A wheelchair's backrest folds forward when a push rod moves this crank. All heights are from the backrest's hinge axis.

- It hangs from a steel cross bar, 25 mm deep fore and aft, whose underside is 38 mm above the axis
- The push rod is 8 mm thick and runs in the chair's centre plane
- Rod and crank share a 10 mm shoulder bolt, 27 mm below the axis; the crank's near face is 5 mm left of the centre plane
- Up to 1 kN along the rod, either way
- 2,000 a year

From bolt to cross bar the crank is a 65 mm lever, so 1 kN bends it with 65 N m at the top. A plate 10 mm thick and 25 mm deep there has 1,042 mm³ and sees 62 MPa. S355 has ample reserve for that beside a weld.

The plate widens from 22 mm at the bolt to 25 mm at the bar, which it meets over its full depth. It stands on one side of the rod only. The rod's pull lies 10 mm from its middle and twists it a little, which 10 mm of thickness also covers.

The outline is laser cut with a rounded lower end, which leaves 6 mm of metal below the hole. The hole is then reamed to 10 mm, with a lead-in on both faces, because play at a 27 mm crank shows many times over at the top of the back.

The model, in CadQuery:

```python
"""Back lug: the crank, drawn lying flat. X points forward, Y up from the hinge axis, and Z runs through its thickness from one face."""

import cadquery as cq

LEAD = 0.5  # the lead-in of bores and shaft ends
BACK_CRANK = (0, -27)  # the push rod's pin, from the back hinge in the back's own frame
PIN_D = 10
BACK_TIE_Z = 44
BACK_LUG_T = 10

result = (
    cq.Workplane("XY")
    .polyline([
        (BACK_CRANK[0] - 11, BACK_CRANK[1] - 11),
        (BACK_CRANK[0] + 11, BACK_CRANK[1] - 11),
        (12.5, BACK_TIE_Z - 6),
        (-12.5, BACK_TIE_Z - 6),
    ])
    .close()
    .extrude(BACK_LUG_T)
    .edges("|Z").edges("<Y").fillet(10)
    .faces(">Z").workplane(origin=(*BACK_CRANK, 0))
    .hole(PIN_D)
    .edges("%CIRCLE").edges(cq.selectors.RadiusNthSelector(0)).chamfer(LEAD)
)
```
